- 12,000 a year, for a hand-set air throttle.
- It carries the throttle's needle, stops it from being screwed right out, and gives its lock nut a face to jam against.
- Datum: the top face of a brass stem, a 12 mm hexagon. The stem has a 7 H7 hole, 3 mm deep, with a narrower bore below.
- Needle: M4 x 0.5 thread, with a 4.9 mm land lower down. At full opening the land must stop 3 mm below the datum.
- Lock nut: 11 mm across, seated 1 mm above the datum.
- Load: a needle shut hard by hand lifts this part with 400 N. Nothing above holds it down.
- The needle must stay in line with the stem.

The guide is a threaded plug with a flange. The plug is 3 mm long and fills the hole, so its lower end is the stop for the needle's land. The flange is 11 mm across and 1 mm thick: it sets the depth when the plug is pressed home and gives the lock nut a broad face.

Only the press fit resists the 400 N. The plug is therefore 7.04 h7 in the 7 H7 hole. That is 10 to 40 µm of interference before plating, and the nickel adds a little. The push-out force at the loose end is to be tested. A small chamfer starts the plug straight.

The M4 x 0.5 thread runs through all 4 mm, eight turns, which spreads the thrust and keeps the needle from tilting.

C360 brass turns and taps cleanly. The thread is cut in the same chucking as the plug, because an offset between them would push the needle off its seat. Nickel plating finishes the visible flange.

The model, in build123d:

```python
"""Needle guide."""

from build123d import *

PRESS = 0.04
EDGE = 0.3  # lead-in and edge break
PLUG_D = 7
GUIDE_PLUG = 3
GUIDE_D, GUIDE_T = 11, 1
NEEDLE_D = 4


def half_section(points, plane=Plane.XZ):
    """A half section through (diameter, height) points, to revolve."""
    with BuildSketch(plane) as sketch:
        Polygon(*[(d / 2, z) for d, z in points], align=None)
    return sketch.sketch


GUIDE_OUTLINE = [(PLUG_D + PRESS - EDGE, -GUIDE_PLUG), (PLUG_D + PRESS, EDGE - GUIDE_PLUG), (PLUG_D + PRESS, 0), (GUIDE_D, 0), (GUIDE_D, GUIDE_T - EDGE), (GUIDE_D - 2 * EDGE, GUIDE_T)]

with BuildPart() as guide:
    revolve(half_section([(NEEDLE_D, GUIDE_T), (NEEDLE_D, -GUIDE_PLUG), *GUIDE_OUTLINE]), Axis.Z)

result = guide.part
```
